A toy robot's upper arm is split lengthwise, and this is the half nearer the body. One part must serve both arms, so 200,000 are needed a year. Take the elbow axis and the parting as datum. The forearm's knuckle, 13 mm across and 16 mm wide, sits centred on the parting and turns 80°; a rubber ring, 6 mm inside and 2 mm thick, rubs on its inner face. The outer half's elbow pin ends 9.45 mm inward in a 5.2 mm spigot, and a second such spigot meets the parting 27.5 mm up; both are piloted for 2.6 mm screws. The shoulder axis runs front to back 37.5 mm up, where the armour's 8 mm tube enters, with 3.2 mm pegs 11.5 mm higher. The arm hangs 15° outward, and a hub flange stands 13.2 mm inward of that axis.

Front and rear are alike, so the same moulding turns round to fit the other arm. That saves a mould. It is ABS with 1.5 mm walls.

At the elbow a cheek of 13.2 mm stands beside the knuckle, in a gap that leaves 0.2 mm a side. A recess 10.2 mm wide and 1.25 mm deep holds the rubber ring. The outer half's spigot bottoms 1.2 mm behind its floor, so the screw pulls solid plastic together and the ring's squeeze comes from the mould, not from the worker. The screw head sinks into the cheek.

The top is half of a drum 39 mm across and 26.4 mm thick. Its holes for tube and pegs are split by the parting, so they need no side core. A flat 13 mm from the shoulder axis, tilted by 15°, clears the hub's flange.

The model, in CadQuery:

```python
"""Upper arm inner."""

import math
import cadquery as cq

SHOULDER_X = 74
ARM_SPLAY, UPPER_ARM = 15, 37.5
LIMB_WALL = 1.5
SMALL_WALL = 1.5
DRAFT, PIN_DRAFT = 1.2, 0.6
PLAY = 0.2
SCREW_D = 2.6
TUBE_D, RECESS_D, SPIGOT_L, SEAT = 8, 5.4, 1.2, 3
SPIGOT_D = 2 * SCREW_D
ARMOUR_IN = -17
BARREL_PEG = 11.5
BARREL_D, BARREL_HALF, ARM_SECTION = 39, 13.2, (16.5, 12.8)
FIN = [(22.6, 8, 17.4), (22.4, 8, 22), (14, 13, 17.8), (14, 13, 24.6), (-10, 13, 17.8), (-10, 13, 24.6), (-16.8, 8, 18.4), (-16.8, 8, 24.4)]
KNUCKLE_D, KNUCKLE_W, CHEEK_D, CHEEK_IN = 13, 16, 13.6, -18.5
ELBOW_RING, ARM_SCREW_Z = (6, 2), 27.5
SCOOP = [(7.4, 2), (9.3, 12.6), (18, 15)]
ELBOW_STOP = 5.5


def tan(degrees):
    return math.tan(math.radians(degrees))


def flip(points, i=0):
    return [tuple(-v if k == i else v for k, v in enumerate(p)) for p in points]


def both(points, i=0):
    """The points and their mirror images, in order round an outline."""
    return [*points, *flip([p for p in points if p[i]], i)[::-1]]


def polyhedron(polygons):
    faces = [cq.Face.makeFromWires(cq.Wire.makePolygon(p, close=True)) for p in polygons]
    return cq.Workplane(obj=cq.Solid.makeSolid(cq.Shell.makeShell(faces)))


def facet_planes(points):
    """The outward normal of every facet that faces away from the parting, and a point on it."""
    planes = []
    for i, a in enumerate(points):
        for j, b in enumerate(points[:i]):
            for c in points[:j]:
                n = (b - a).cross(c - a)
                if n.Length < 1e-6:
                    continue
                n = n.normalized() * (-1 if n.x > 0 else 1)
                if max((p - a).dot(n) for p in points) < 1e-6 and all((n - m).Length > 1e-6 for m, _ in planes):
                    planes.append((n, a))
    return planes


def armour(corners, inset):
    """Facets for the inner half shell, set in by inset: every corner is carried down to the parting with draft."""
    spans = [(min(p[k] for p in corners), max(p[k] for p in corners)) for k in (1, 2)]
    apex = 0.35 * min(b - a for a, b in spans) / tan(DRAFT)
    feet = [cq.Vector(0, *((a + b) / 2 + (v - (a + b) / 2) / (1 - abs(p[0]) / apex) for v, (a, b) in zip(p[1:], spans))) for p in corners]
    own = [cq.Vector(*p) for p in corners if p[0] < 0]
    body = cq.Workplane("XY").box(40, 80, 80).translate((-20, 0, 0))
    for n, p in facet_planes(feet + own):
        outside = cq.Plane(origin=n * (n.dot(p) - inset), normal=n)
        body = body.cut(cq.Workplane(outside).rect(200, 200).extrude(100))
    return body


def grown(outline, by):
    """The outline with every edge moved out."""
    turn = math.copysign(1, sum(a[0] * b[1] - a[1] * b[0] for a, b in zip(outline, outline[1:] + outline[:1])))
    normals = [((b[1] - a[1]) * turn / math.dist(a, b), (a[0] - b[0]) * turn / math.dist(a, b)) for a, b in zip(outline, outline[1:] + outline[:1])]
    return [tuple(p[k] + by * (m[k] + n[k]) / (1 + m[0] * n[0] + m[1] * n[1]) for k in (0, 1)) for p, m, n in zip(outline, normals[-1:] + normals, normals)]


def prism(outline, depth, draft):
    """The outline (y, z) carried inward from the parting. It has its size at the parting, and narrows by the draft."""
    a = [(0, *p) for p in outline]
    b = [(-depth, *p) for p in grown(outline, -depth * tan(draft))]
    return polyhedron([a, b, *([a[k - 1], a[k], b[k], b[k - 1]] for k in range(len(a)))])


def box(u0, u1, v0, v1):
    return [(u0, v0), (u1, v0), (u1, v1), (u0, v1)]


def turned(at, *steps):
    """A body of revolution that runs from at toward -x; each step is (distance along, diameter)."""
    profile = [(-steps[0][0], 0), *((-s, d / 2) for s, d in steps), (-steps[-1][0], 0)]
    return cq.Workplane("XY", origin=at).polyline(profile).close().revolve(360, (0, 0, 0), (1, 0, 0))


def pin(at, d, length, draft=PIN_DRAFT):
    """A round boss or hole that has its diameter at its start, and widens by the draft."""
    return turned(at, (0, d), (length, d + 2 * length * tan(draft)))


def screw_tube(at, length=45):
    return pin(at, TUBE_D, length)


def screw_recess(at, length=45):
    return turned(at, (-0.1, SPIGOT_D + 0.8), (0.3, SPIGOT_D + PLAY), (SPIGOT_L, SPIGOT_D + PLAY), (SPIGOT_L, SCREW_D + 0.3),
                  (SEAT, SCREW_D + 0.3), (SEAT, RECESS_D), (length, RECESS_D + 2 * length * tan(PIN_DRAFT)))


HUB_NECK = ARMOUR_IN + SHOULDER_X
HUB_FLANGE = HUB_NECK + LIMB_WALL + 0.5


def upper_arm_form(inset):
    r, half, cheek = BARREL_D / 2 - inset, BARREL_HALF - inset, -CHEEK_IN - inset
    profile = (
        cq.Sketch()
        .polygon([(0, -half), (r, 0.9 - half), (r, half - 0.9), (0, half), (0, -half)])
        .vertices(">X")
        .fillet(5 - inset)
    )
    barrel = cq.Workplane("XY", origin=(0, 0, UPPER_ARM)).placeSketch(profile).revolve(360, (0, 0, 0), (0, 1, 0))

    cheek_d = CHEEK_D - 2 * inset
    cheek_end_d = cheek_d - 2 * (cheek + 1) * tan(DRAFT)
    elbow = (
        cq.Workplane("ZY", origin=(1, 0, 1.25))
        .slot2D(2.5 + cheek_d, cheek_d)
        .workplane(offset=cheek + 1)
        .slot2D(2.5 + cheek_end_d, cheek_end_d)
        .loft(ruled=True)
    )

    splay = math.radians(ARM_SPLAY)
    flat = cq.Plane(origin=(0, 0, UPPER_ARM), xDir=(0, 1, 0), normal=(math.cos(splay), 0, -math.sin(splay)))
    shoulder = (
        cq.Workplane(flat)
        .workplane(offset=HUB_FLANGE + 2 - SHOULDER_X + inset)
        .rect(80, 80)
        .extrude(-20)
        .intersect(cq.Workplane("XY", origin=(0, 0, 25.5 - inset)).rect(200, 200).extrude(100))
    )

    return (
        cq.Workplane("XY", origin=(0, 0, 1))
        .ellipse(ARM_SECTION[0] - inset, ARM_SECTION[1] - inset)
        .extrude(21)
        .intersect(prism(grown(both([(4, -3), *SCOOP, (18, 30)]), -inset), 25, DRAFT))
        .union(barrel)
        .union(armour(both(FIN, 1), inset))
        .union(elbow)
        .cut(shoulder)
        .cut(cq.Workplane("YZ").rect(200, 200).extrude(100))
    )


def upper_arm_notches():
    """The gap for the forearm's knuckle, and the holes for the armour's post and pegs."""
    gap = KNUCKLE_W / 2 + 0.2
    holes = (
        cq.Workplane("XZ", origin=(0, 16, UPPER_ARM))
        .circle((TUBE_D + 0.55) / 2)
        .moveTo(0, BARREL_PEG)
        .circle(3.5 / 2)
        .extrude(32)
    )
    return [prism(box(-12, 12, -10, ELBOW_STOP), gap, PIN_DRAFT), pin((0, 0, 0), KNUCKLE_D + 0.8, gap, 0), holes]


ELBOW_RING_SEAT = PLAY - KNUCKLE_W / 2 - 0.825 * ELBOW_RING[1]  # the ring pushes the knuckle across its play, against the outer cheek
ARM_SCREWS = [(ELBOW_RING_SEAT, 0, 0), (0, 0, ARM_SCREW_Z)]


def upper_arm_inner():
    """Inner half; both arms take the same one."""
    room = (
        upper_arm_form(SMALL_WALL)
        .cut(screw_tube(ARM_SCREWS[1]))
        .cut(pin(ARM_SCREWS[0], CHEEK_D - 2, 12))
    )
    half = upper_arm_form(0).cut(room)
    for notch in upper_arm_notches():
        half = half.cut(notch)
    for at in ARM_SCREWS:
        half = half.cut(screw_recess(at))
    return half.cut(pin((ELBOW_RING_SEAT - SEAT - 2, 0, 0), CHEEK_D - 5.5, 6, DRAFT))


result = upper_arm_inner()
```
